Behind a launcher's front cover, a small gearmotor needs a firm mount on a plastic housing. Sizes are in mm, sideways from the middle/height above floor.

- Gearmotor: axis 0/831, 7 mm pilot, M3 threads 5 deep at ±8.5/831, 90 g, 52 long, up to 0.6 N m.
- The housing's flat front has a 32 mm window round that axis; the flat ends at height 772, where the edge rounds off.
- The cover is a drum centred at 0/816, 49 inside radius. Its two 3.5 mm screws at ±36.5/798 pass through the mount and the housing's wall, and hold both.
- The motor's lead passes at 27/838 in a grommet for a 10 mm hole; the housing has a 14 mm hole there, which clears the grommet's flange.
- The motor must come out with its mount. 2,000 a year.

The motor's M3 threads sit only 17 mm apart, and a plastic wall would creep under them. A flat plate of 2 mm DC01 spreads the load to the cover's screws, 73 mm apart: 0.6 N m becomes 0.6 / 0.073 = 8 N at each. At this volume a laser cuts it without a tool; tumbling takes off the burrs and zinc protects it.

Its outline is a circle of 46.5 mm radius about the drum's centre, which leaves 2.5 mm to the cover. The full circle would reach down to 769.5, past the housing's flat, so it is cut straight at 780.

The pilot hole is 7.2 mm and centres the motor. M3 x 6 screws enter from behind, use 4 of the 5 mm of thread, and their heads lie in the housing's window. Since the cover's screws clamp the plate too, it needs no fixings of its own.

The model, in CadQuery:

```python
"""Gate plate."""

import math
import cadquery as cq

CLEAR = {2.9: 3.2, 3: 3.4, 3.5: 3.8, 4: 4.5, 5: 5.5, 6: 6.4}
LEAD_HOLE = 10
GATE_Z = 831
GATE_LEAD_AT = (27, 838)
GATE_MOTOR_PCD = 17
GATE_PLATE_R, GATE_PLATE_T, GATE_PLATE_FOOT = 46.5, 2, 780
NOSE_Z = 816
NOSE_SCREWS = [(-36.5, 798), (36.5, 798)]

GATE_MOTOR_SCREWS = [(side * GATE_MOTOR_PCD / 2, GATE_Z) for side in (-1, 1)]


def gate_plate_outline(more=0):
    r, foot = GATE_PLATE_R + more, GATE_PLATE_FOOT - more
    half = math.sqrt(r**2 - (NOSE_Z - foot) ** 2)
    return cq.Workplane("XY").moveTo(-half, foot).threePointArc((0, NOSE_Z + r), (half, foot)).close()


plate = gate_plate_outline().extrude(GATE_PLATE_T)
for places, d in (([(0, GATE_Z)], 7.2), (GATE_MOTOR_SCREWS, CLEAR[3]), (NOSE_SCREWS, CLEAR[3.5]), ([GATE_LEAD_AT], LEAD_HOLE)):
    plate = plate.faces(">Z").workplane(origin=(0, 0, 0)).pushPoints(places).hole(d)

result = plate
```
